- Covers the left ultrasonic sensor on top of a robotic mower's shell, and holds it down.
- Datum: ground under the rear axle; x forward, y left, z up, mm.
- Sensor: face centred at (272, 122, 207), looking forward; its holder has a 26.4 mm collar there. The view ahead must stay open.
- The holder's foot, 2 mm thick, lies on a seat in the shell at z 193 and is to be held by this part.
- Shell: two 4.7 mm holes in that seat at (246, 114) and (246, 130), reached from below. Round the seat its curved top falls from about z 219 at x 219 to z 193 at x 296.
- Sun, rain, light knocks from branches.
- Yellow, in plain view, without paint.
- 20,000 a year.

A yellow part in full sun without paint points to ASA, coloured through. The load is small, so a 2.2 mm wall is enough.

The hood is a low cap with a tunnel over the sensor. The tunnel's top widens from about 19 mm at x 265 to about 26 mm where it ends, so that its sides keep clear of the sound beam. The mouth is cut on a slant, and the roof ends about 7 mm ahead of the sensor's face to keep rain off it.

Two bosses stand inside. They end at z 195, exactly on top of the 2 mm foot. The screws from below draw the hood down and clamp the sensor holder in the same move, and no screw shows from above.

The lower edge follows the shell's curved top with 0.1 mm of room. The mould's core carries that curve, so the edge needs no trimming.

CAD program (CadQuery, mm):

```python
"""Left hood."""

import math
import cadquery as cq

RIB_DRAFT = 0.55  # degrees, on ribs, bosses and bores
BIG = (4.2, 3.5, 4.7, 8.6)


def lean(height, draft):
    return abs(height) * math.tan(math.radians(draft))


def outline(corners, z=0, inset=0):
    """A closed wire through counterclockwise corners (x, y, radius), drawn in by inset."""
    pts = [cq.Vector(x, y, z) for x, y, _ in corners]
    runs = []
    for k, (p, corner) in enumerate(zip(pts, corners)):
        a, b = (p - pts[k - 1]).normalized(), (pts[(k + 1) % len(pts)] - p).normalized()
        p = p + cq.Vector(0, 0, 1).cross(a + b) * (inset / (1 + a.dot(b)))
        if not corner[2]:
            runs.append([p])
            continue
        r, half = corner[2] - inset, math.acos(a.dot(b)) / 2
        runs.append([p - a * (r * math.tan(half)), p + (b - a).normalized() * (r / math.cos(half) - r), p + b * (r * math.tan(half))])
    edges = []
    for run, following in zip(runs, runs[1:] + runs[:1]):
        if len(run) == 3:
            edges.append(cq.Edge.makeThreePointArc(*run))
        edges.append(cq.Edge.makeLine(run[-1], following[0]))
    return cq.Wire.assembleEdges(edges)


def pad(corners, z0, z1, inset, draft):
    """The outline at z0, extruded to z1 and narrowing by the draft."""
    return cq.Solid.makeLoft([outline(corners, z0, inset), outline(corners, z1, inset + lean(z1 - z0, draft))], True)


def peg(centre, d, z0, z1, draft=RIB_DRAFT):
    """A round boss or core pin, d across at z0 and narrowing to z1."""
    cone = cq.Solid.makeCone(d / 2, d / 2 - lean(z1 - z0, draft), z1 - z0, cq.Vector(*centre, z0), cq.Vector(0, 0, 1))
    return cq.Workplane(obj=cone)


def spans(points):
    """A cubic spline drawn by its control points, as a row of Bezier arcs."""
    legs, handles = list(zip(points[1:-2], points[2:-1])), []
    for k, (a, b) in enumerate(legs):
        before, after = k > 0, k < len(legs) - 1
        step = (b - a) * (1 / (1 + before + after))
        handles.append((a + step * int(before), b - step * int(after)))
    knots = [points[0], *((p[1] + q[0]) * 0.5 for p, q in zip(handles, handles[1:])), points[-1]]
    return [(start, *middle, end) for start, middle, end in zip(knots, handles, knots[1:])]


def bezier_point(points, t):
    while len(points) > 1:
        points = [a + (b - a) * t for a, b in zip(points, points[1:])]
    return points[0]


def blend(arcs, steps=24):
    """The rounded face drawn by three Bezier arcs: an edge, the corner and the other edge."""
    grid = []
    for i in range(steps + 1):
        across = [bezier_point(arc, i / steps) for arc in arcs]
        grid.append([bezier_point(across, j / steps) for j in range(steps + 1)])
    return cq.Face.makeSplineApprox(grid, tol=5e-5, minDeg=3, maxDeg=8)


def strakes(sections):
    """The faces over a row of closed sections, each a list of (point, blend): flat between the corners, blended round them, with flat ends."""
    rails = []
    for section in sections:
        rail = [section[0][0]]
        for (before, reach_before), (corner, reach), (after, reach_after) in zip(section, section[1:], section[2:]):
            if reach:
                reach = min(reach, *(0.92 * (p - corner).Length * reach / (reach + other) for p, other in ((before, reach_before), (after, reach_after))))
                a, b = (corner + (p - corner).normalized() * reach for p in (before, after))
                rail += [a, corner, b]
            else:
                rail.append(corner)
        rails.append(rail + [section[-1][0]])
    reaches = [reach for _, reach in sections[0][1:]]
    faces = []
    for arcs in zip(*map(spans, zip(*rails))):
        k = 0
        for reach in reaches:
            faces.append(cq.Face.makeRuledSurface(cq.Edge.makeBezier(list(arcs[k])), cq.Edge.makeBezier(list(arcs[k + 1]))))
            if reach:
                faces.append(blend(arcs[k + 1:k + 4]))
            k += 3 if reach else 1
    for rail in (rails[0], rails[-1]):
        k, edges = 0, []
        for reach in reaches:
            edges.append(cq.Edge.makeLine(rail[k], rail[k + 1]))
            if reach:
                edges.append(cq.Edge.makeBezier(rail[k + 1:k + 4]))
            k += 3 if reach else 1
        faces.append(cq.Face.makeFromWires(cq.Wire.assembleEdges(edges)))
    return faces


def sewn(faces, gap=0.001):
    """The solid inside these faces, which meet to within the gap."""
    size = 1e-6 / gap  # makeShell closes gaps of up to 1e-6
    shell = cq.Shell.makeShell([face.scale(size) for face in faces])
    return cq.Solid.makeSolid(shell.scale(1 / size))


def ring_body(sections):
    """The left half of a body, from sections that stand round it from the tail to the nose."""
    ends = [[(cq.Vector(p.x, q.y / 3, p.z), r) for (p, r), (q, _) in zip(end, near)] for end, near in ((sections[0], sections[1]), (sections[-1], sections[-2]))]
    return sewn(strakes([sections[0], ends[0], *sections[1:-1], ends[1], sections[-1]]))


def inside(sections, wall):
    """The same sections one wall further in."""
    result = []
    for k, section in enumerate(sections):
        before, after = sections[max(k - 1, 0)], sections[min(k + 1, len(sections) - 1)]
        row = []
        for j, (p, reach) in enumerate(section):
            if k == 0:
                along = (after[j][0] - p).normalized()
            elif k == len(sections) - 1:
                along = (p - before[j][0]).normalized()
            else:
                along = (after[j][0] - p).normalized() + (p - before[j][0]).normalized()
            legs = [section[i + 1][0] - section[i][0] for i in (max(j - 1, 0), min(j, len(section) - 2))]
            a, b = (along.cross(leg).normalized() for leg in legs)
            shift = (a + b) * (wall / (1 + a.dot(b)))
            shift = shift - along * (shift.x / along.x)  # sections stay in their planes
            row.append((p + shift, reach))
        result.append(row)
    return result


SKIRT_Z = 50  # lower edge of the shell
SHELL_ROWS = [
    ((-152, 0), (204, 3, 3), (-145, 0, 213, 2), (-131, 0, 233), (-100, 0, 241, 1.5), (-80, 0, 243), (-55, 0, 245), (5, 17)),
    ((-151, 45), (203, 3, 3), (-143, 45, 212, 2), (-130, 45, 231), (-99, 42, 239, 1.5), (-79, 35, 242), (-55, 28, 245), (5, 17)),
    ((-147, 86), (199, 3, 3), (-139, 86, 207, 2), (-126, 84, 226), (-96, 78, 235, 1.5), (-77, 66, 239), (-55, 55, 243), (5, 17)),
    ((-143, 100), (184, 1, 6), (-137, 100, 203, 2), (-123, 98, 223), (-95, 97, 232, 1.5), (-76, 85, 236), (-54, 72, 242), (6, 17)),
    ((-135, 139), (174, 1, 6), (-129, 138, 195, 2), (-118, 134, 214), (-91, 128, 225, 1.5), (-72, 112, 231), (-53, 86, 241), (8, 18)),
    ((-120, 175), (168, 1, 5), (-116, 171, 183, 2), (-108, 161, 206), (-90, 152, 217, 1.5), (-71, 135, 225), (-47, 93, 240), (10, 18)),
    ((-96, 188), (168, 1, 6), (-95, 183, 193, 2), (-94, 173, 210), (-87, 158, 219, 2), (-65, 140, 225), (-40, 96, 240), (12, 18)),
    ((-68, 191), (170, 1, 6), (-68, 185, 208, 2), (-70, 176, 223), (-66, 157, 236, 3), (-50, 140, 227), (-29, 99, 240), (13, 18)),
    ((-35, 194), (171, 4, 7), (-35, 186, 220, 2), (-36, 175, 232), (-36, 156, 242, 3), (-26, 140, 229), (-15, 102, 239), (14, 18)),
    ((0, 197), (169, 7, 11), (0, 186, 225, 2), (0, 175, 234), (-2, 157, 242, 3), (0, 142, 229), (5, 107, 238), (14, 18)),
    ((28, 197), (157, 8, 14), (26, 185, 222, 2), (26, 175, 230), (26, 159, 237, 3), (26, 145, 228), (27, 113, 237), (14, 18)),
    ((48, 197), (130, 8, 18), (48, 185, 216, 2), (48, 176, 223), (48, 161, 231, 3), (48, 148, 227), (48, 118, 236), (14, 18)),
    ((58, 197), (125, 8, 18), (61, 185, 211, 2), (62, 177, 217), (62, 163, 225, 4), (62, 150, 225), (62, 121, 235), (13, 18)),
    ((85, 197), (121, 9, 18), (85, 184, 204, 2), (87, 176, 210), (88, 164, 217, 6), (88, 150, 223), (88, 126, 233), (12, 18)),
    ((125, 196), (115, 9, 18), (125, 182, 203, 2), (125, 174, 209), (125, 162, 216, 6), (125, 148, 223), (125, 131, 231), (11, 18)),
    ((160, 194), (109, 9, 18), (165, 180, 205, 2), (164, 170, 213), (162, 158, 220, 6), (160, 144, 227), (152, 130, 231), (10, 18)),
    ((190, 193), (105, 9, 18), (197, 178, 207, 2), (197, 168, 217), (197, 150, 227, 8), (188, 130, 233), (168, 113, 233), (6, 16)),
    ((208, 192), (102, 9, 18), (208, 177, 205, 5), (208, 165, 216), (212, 143, 228, 8), (209, 119, 233), (182, 103, 230), (3, 13)),
    ((225, 191), (100, 9, 18), (219, 178, 184, 14), (218, 168, 204), (219, 140, 219, 12), (223, 113, 222), (205, 98, 224), (2, 11)),
    ((260, 189), (95, 9, 18), (260, 177, 168, 18), (258, 168, 193), (255, 135, 204, 14), (252, 104, 205), (232, 92, 217), (2, 10)),
    ((300, 186), (88, 8, 17), (303, 175, 154, 18), (300, 166, 183), (296, 130, 193, 14), (284, 97, 189), (256, 84, 209), (2, 10)),
    ((345, 181), (80, 7, 15), (342, 171, 130, 18), (337, 161, 164), (329, 131, 180, 14), (300, 92, 182), (270, 77, 205), (2, 10)),
    ((373, 166), (77, 6, 13), (365, 158, 114, 16), (358, 149, 147), (344, 124, 167, 14), (310, 85, 176), (278, 70, 200), (2, 10)),
    ((386, 137), (96, 4, 6), (379, 134, 116, 12), (370, 126, 138), (351, 105, 154, 12), (317, 77, 172), (284, 63, 197), (2, 10)),
    ((395, 100), (88, 5, 4), (386, 98, 121, 10), (377, 94, 135), (353, 84, 151, 10), (321, 66, 173), (290, 54, 196), (2, 10)),
    ((398, 84), (85, 6, 3), (389, 83, 130, 4), (379, 80, 138, 4), (361, 75, 158, 10), (323, 61, 181), (293, 47, 195), (2, 10)),
    ((399.5, 73), (84, 6, 3), (391, 72, 132, 3), (380, 69, 140, 2), (364, 65, 161, 12), (325, 53, 185), (295, 41, 195), (2, 10)),
    ((402, 40), (84, 6, 3), (393, 40, 132, 3), (382, 38, 140, 2), (366, 35, 162, 12), (327, 30, 185), (299, 24, 195), (2, 10)),
    ((403, 0), (84, 6, 3), (394, 0, 132, 3), (383, 0, 140, 2), (367, 0, 162, 12), (328, 0, 186), (301, 0, 195), (2, 10)),
]
SKIRT_DRAFT = 1.3  # degrees
HOOD_SEAT_Z = 193
HOOD_SCREWS = [(246, 114), (246, 130)]


def inward(points, k):
    """The level direction into a half ring of points, at its point k."""
    if k in (0, len(points) - 1):
        return cq.Vector(-1 if k else 1, 0, 0)
    a, p, b = (cq.Vector(q[0], q[1], 0) for q in points[k - 1:k + 2])
    return ((b - p).normalized() + (p - a).normalized()).cross(cq.Vector(0, 0, 1)).normalized()


def level(p, z):
    return cq.Vector(p.x, p.y, z)


def shell_sections():
    sections = []
    for k, (plan, (sill, step, rise), shoulder, swell, ridge, valley, edge, (well_step, well_depth)) in enumerate(SHELL_ROWS):
        way, into_well = inward([r[0] for r in SHELL_ROWS], k), inward([r[6] for r in SHELL_ROWS], k)

        def wall_at(z):
            return cq.Vector(*plan, z) + way * math.copysign(lean(z - SKIRT_Z, SKIRT_DRAFT), z - SKIRT_Z)

        lip = cq.Vector(*edge) + into_well * well_step - cq.Vector(0, 0, well_depth)
        well_foot = level(lip, 150) + into_well * 3
        sections.append([(wall_at(40), 0), (wall_at(sill), 1.5), (wall_at(sill + rise) + way * step, 4), (cq.Vector(*shoulder[:3]), shoulder[3]), (cq.Vector(*swell[:3]), (*swell, 18)[3]),
                         (cq.Vector(*ridge[:3]), ridge[3]), (cq.Vector(*valley), 12), (cq.Vector(*edge), 3), (lip, 0), (well_foot, 0), (level(well_foot, 40), 0), (wall_at(40), 0)])
    return sections


def shell_skin():
    return cq.Workplane(obj=ring_body(shell_sections()))


HOOD_WALL = 2.2
SONAR_Y = 122
HOLDER_FOOT = 2
HOOD_ROWS = [
    (206, (152, 208), (147, 221), (138, 222), (132, 223), (122, 224), (117, 223), (113, 222), (109, 212)),
    (222, (161, 202), (153, 225), (138, 227), (131, 228), (119, 228), (113, 227), (107, 226), (103, 210)),
    (243, (166, 192), (154, 223), (139, 224), (130, 226), (116, 226), (108, 224), (101, 221), (96, 203)),
    (265, (165, 184), (153, 214), (141, 215), (132, 224), (113, 224), (104, 215), (99, 212), (94, 195)),
    (284, (160, 178), (151, 201), (143, 204), (136, 224), (108, 224), (102, 204), (98, 201), (94, 185)),
    (302, (153, 170), (149, 184), (144, 188), (138, 224), (106, 224), (101, 188), (97, 185), (94, 174)),
]
HOOD_PLAN = [(209, 175, 0), (210, 148, 40), (254, 85, 0), (320, 85, 0), (320, 175, 0)]
HOOD_MOUTH = [(295, 164), (289, 207), (272, 236), (330, 236), (330, 164)]  # (x, z): the slanted front


def hood_body(wall):
    sections = []
    for x, *top in HOOD_ROWS:
        points = [(SONAR_Y, 150), (top[0][0] + 1, 150), *top, (top[-1][0] - 1, 150), (SONAR_Y, 150)]
        sections.append([(cq.Vector(x, *p), r) for p, r in zip(points, (0, 0, 0, 1, 5, 14, 14, 5, 1, 0, 0, 0))])
    if wall:
        sections = inside(sections, wall)
    return cq.Workplane(obj=sewn(strakes(sections))).intersect(cq.Workplane(obj=pad(HOOD_PLAN, 240, 140, wall, -2)), clean=False)


def hood_core():
    foot = HOOD_SEAT_Z + HOLDER_FOOT
    mouth = (
        cq.Workplane("XZ", origin=(0, 80, 0))
        .polyline(HOOD_MOUTH).close()
        .extrude(-100)
        .edges(cq.selectors.NearestToPointSelector((289, 130, 207)))
        .fillet(50)
    )
    core = (
        cq.Workplane("XY")
        .box(135, 110, 110, centered=False)
        .translate((190, 75, 130))
        .intersect(shell_skin().translate((0, 0, 0.1)), clean=False)
        .union(hood_body(HOOD_WALL), clean=False)
        .union(mouth, clean=False)
    )
    for p in HOOD_SCREWS:
        boss = peg(p, BIG[3] - 0.4, foot, 232, -RIB_DRAFT).cut(peg(p, BIG[1], foot - 1, 233))
        core = core.cut(boss, clean=False)
    return core


def make_left_hood():
    return hood_body(0).cut(hood_core(), clean=False)


result = make_left_hood()
```
